The front end of a 2 m underwater glider needs a cap that takes the knocks: quay walls, boat sides, now and then the sea bed. Its nose is flooded, so pressure is equal inside and out, down to 1,000 m.

It closes a printed nose fairing:
- opening 58 mm across and 12 mm deep, outside 66 mm;
- the fairing's skin leans inward by about 12° there and should run on smoothly;
- three countersunk M3 × 10 screws come in radially, 6.5 mm behind the fairing's edge, at 90°, 210° and 330°.

The cap may stand up to 50 mm out. Users should be able to replace it on deck without glue. It should weigh next to nothing in water. About 30 a year, plus spares.

A replaceable bumper in small numbers is a job for printing. PA12 is tough and close to water in density, so the cap hardly changes the trim.

The dome grows from the 66 mm edge to a closed end 35 mm ahead, on a 42 mm arc. At the edge it leans in by 8°, within about 4° of the fairing's skin. A spigot 12 mm long, 0.15 mm smaller in radius than the opening, centres it.

I make the wall about 5 mm thick, and more round the shoulder. That stands knocks, and in the spigot it is just enough for M3 threaded inserts 4 mm long. The screws then bite into metal and can be undone many times, which bare nylon wouldn't allow.

The back is open, so the cap floods with the nose. It has no vent of its own: air caught in the dome only leaves while the nose points down.

The model, in CadQuery:

```python
"""Nose tip."""

import cadquery as cq

TIP = 1965
LENGTH = 2000
TIP_R = 33
TIP_ARC = 42

TIP_SEAT_R = 29
TIP_SEAT_L = 12
TIP_WALL = 5
TIP_SCREW_X = 6.5
TIP_ANGLES = (90, 210, 330)
TIP_INSERT_D = 4

piece = (
    cq.Workplane("XZ")
    .moveTo(TIP_SEAT_R - 1, -TIP_SEAT_L)
    .lineTo(TIP_SEAT_R - 0.15, 1 - TIP_SEAT_L)
    .lineTo(TIP_SEAT_R - 0.15, 0)
    .lineTo(TIP_R, 0)
    .radiusArc((0, LENGTH - TIP), -TIP_ARC)
    .lineTo(0, LENGTH - TIP - TIP_WALL)
    .radiusArc((TIP_SEAT_R - TIP_WALL, 6), TIP_ARC)
    .lineTo(TIP_SEAT_R - TIP_WALL, -TIP_SEAT_L)
    .close()
    .revolve(360, (0, 0, 0), (0, 1, 0))
)

hole = (
    cq.Workplane("YZ", origin=(TIP_SEAT_R - TIP_WALL - 1, 0, -TIP_SCREW_X))
    .circle(TIP_INSERT_D / 2)
    .extrude(TIP_WALL + 1)
)
for a in TIP_ANGLES:
    piece = piece.cut(hole.rotate((0, 0, 0), (0, 0, 1), a))

result = piece
```
